When a cleaning robot backs into its dock, two sprung probes press on two contacts at its rear and charge the battery. Design that contact; 600 a year are needed, two per robot.

- Current: 30 A, for hours.
- Holder: a moulded plastic block. Its seat is 21.92 mm in diameter and 2 mm deep. From the seat's floor a clearance hole of about 6.8 mm runs 26 mm to the back of an insulating boss.
- The second contact sits 28 mm away, centre to centre.
- The probe needs a flat face at least 18 mm across, standing proud of the block.
- Behind the boss the battery cable ends in a lug 1.5 mm thick, with a hole for M6. Brass M6 nuts are 5.2 mm high.
- The current path must not rely on plastic staying tight.
- Wet surroundings, detergent, repeated wiping by the probe.

Pad and stud are one piece, so the only joint in the current path is the one at the cable lug. That lug is clamped between two brass nuts, metal on metal; the plastic may creep without loosening it.

Free-cutting brass C360 is turned from bar and plated with 8 µm of nickel against corrosion and wear. The 6 mm stud carries 30 A through about 18 mm² of thread core, or 1.7 A/mm², and loses roughly 0.1 W.

The pad is 22 mm across, 0.08 mm over its seat, so it presses in. At 4 mm thick it stands 2 mm proud, and 6 mm remain between the two pads.

The stud is 40 mm long with a 0.7 mm chamfer. Plastic, nut, lug and outer nut take up 26 + 5.2 + 1.5 + 5.2 = 37.9 mm, so the stud stands 2.1 mm out of the outer nut. Less the chamfer that is still 1.4 mm, and the nut has full thread over its whole height.

The model, in CadQuery:

```python
"""Charge contact. Pad and stud in one; the cable's lug is clamped between two nuts, so no plastic lies in the joint."""

import cadquery as cq

CONTACT = (22, 4)
CONTACT_STUD = (6, 40)

result = (
    cq.Workplane("XY")
    .circle(CONTACT[0] / 2)
    .extrude(CONTACT[1])
    .union(
        cq.Workplane("XY")
        .circle(CONTACT_STUD[0] / 2)
        .extrude(-CONTACT_STUD[1])
        .faces("<Z")
        .chamfer(0.7)
    )
)
```
